Please design the worm that turns an instrument platform at 2 rpm and holds its angle without power. Its bronze wheel has 100 teeth of normal module 2 and 20 degrees, measures 207.5 mm over the teeth, has its axis 115 mm away at right angles, and is cut for a single-start right-hand worm of 26.5 mm pitch diameter, with at most 0.08 mm of backlash all round. Counted along the shaft from the mesh, positive toward the motor, the shaft is 9.98 mm thick from -14 to a 15 mm collar at +27, has a key 3 mm wide and 10 mm long centred at +14 with its top 6.2 mm from the axis, and ends in an M6 stud from -16 to -22.4 for a round nut 14 mm across and 5 mm thick; the worm runs greased in room air at 200 rpm and 1.4 N m, must survive 4.4 N m and 1.9 kN of thrust either way in a jam, and is needed 40 times a year.

With one start, the lead angle is asin(2/26.5) = 4.3 degrees, so the worm locks while friction stays above about 0.07. The thread is 30.5 mm over its tips and 21.5 mm at the root, which leaves 0.5 mm to the wheel's tips.

It is turned from 17-4PH while soft, then aged to H900 for a hard thread against the bronze. The flanks are polished because they slide all the time. The bore is ground after ageing, true to the thread, as any run-out would change the backlash once per turn.

The nut clamps the worm against the collar, so it has no end float: 6 N m / (0.2 x 6 mm) = 5 kN, against 1.9 kN of thrust. A recess of 14.3 x 6 mm sinks the nut into the hub, where an M3 set screw through the wall locks it. A broached keyway takes the torque, and a second M3 screw at +14 holds the key down.

CAD program (CadQuery, mm):

```python
"""Worm. Origin at the mesh; a tooth space faces the wheel's nearest tooth."""

from math import asin, atan, ceil, cos, degrees, floor, pi, radians, tan
import cadquery as cq

EDGE = 0.4
ROTOR_ANGLE = 13.5
MODULE = 2
TEETH = 100
PRESSURE_ANGLE = 20
WORM_PITCH_D = 26.5
HELIX = degrees(asin(MODULE / WORM_PITCH_D))
AXIAL_MODULE = MODULE / cos(radians(HELIX))
AXIAL_ANGLE = degrees(atan(tan(radians(PRESSURE_ANGLE)) / cos(radians(HELIX))))
WORM_LEAD = pi * AXIAL_MODULE
WORM_D, WORM_ROOT_D = WORM_PITCH_D + 2 * MODULE, WORM_PITCH_D - 2.5 * MODULE
WHEEL_PITCH_R = AXIAL_MODULE * TEETH / 2
GROOVE_X = WHEEL_PITCH_R * radians((ROTOR_ANGLE + 90) % (360 / TEETH))  # where the worm's groove faces a tooth
WORM_HUB_D, WORM_X, THREAD_X, THREAD_CHAMFER = 19, (-23, 27), (-16.5, 10), 1.5
WORM_SCREW_X = (-19.5, 14)
WORM_SCREW_D = 3
NUT_RECESS_D, NUT_RECESS_L = 14.3, 6
KEY_W = 3
KEYWAY_DEPTH = 1.4
WORM_NUT_X = WORM_X[0] + NUT_RECESS_L
SHAFT_D = 10


def worm_blank():
    """Half section (station, radius) of the worm before its thread is cut."""
    hub, tip, bore, recess = WORM_HUB_D / 2, WORM_D / 2, SHAFT_D / 2, NUT_RECESS_D / 2
    return [(WORM_X[0], recess), (WORM_NUT_X, recess), (WORM_NUT_X, bore), (WORM_X[1] - EDGE, bore), (WORM_X[1], bore + EDGE),
            (WORM_X[1], hub), (THREAD_X[1], hub), (THREAD_X[1] - THREAD_CHAMFER, tip),
            (THREAD_X[0] + THREAD_CHAMFER, tip), (THREAD_X[0], hub), (WORM_X[0] + EDGE, hub), (WORM_X[0], hub - EDGE)]


hub, tip = WORM_HUB_D / 2, WORM_D / 2
flank = [(r, WORM_LEAD / 4 + (r - WORM_PITCH_D / 2) * tan(radians(AXIAL_ANGLE))) for r in (WORM_ROOT_D / 2, tip + 1)]
turn = (
    cq.Workplane("XZ")
    .polyline(flank + [(r, -z) for r, z in reversed(flank)])
    .close()
    .sweep(cq.Wire.makeHelix(WORM_LEAD, WORM_LEAD, WORM_PITCH_D / 2), isFrenet=True)
)

worm = (
    cq.Workplane("XZ")
    .polyline([(x, -r) for x, r in worm_blank()])
    .close()
    .revolve(360, (0, 0, 0), (1, 0, 0))
)
for k in range(floor((THREAD_X[0] - GROOVE_X) / WORM_LEAD - 0.5), ceil((THREAD_X[1] - GROOVE_X) / WORM_LEAD + 0.5)):
    place = cq.Plane.named("YZ", origin=(GROOVE_X + k * WORM_LEAD, 0, 0))
    worm = worm.cut(turn.val().moved(cq.Location(place)))

keyway = cq.Workplane("XY", origin=(sum(WORM_X) / 2, 0, 0)).box(
    WORM_X[1] - WORM_X[0], KEY_W, SHAFT_D / 2 + KEYWAY_DEPTH, centered=(True, True, False)
)
screw_holes = (
    cq.Workplane("XY")
    .pushPoints([(x, 0) for x in WORM_SCREW_X])
    .circle(WORM_SCREW_D / 2)
    .extrude(hub + 1)
)
worm = worm.cut(keyway).cut(screw_holes)

result = worm
```
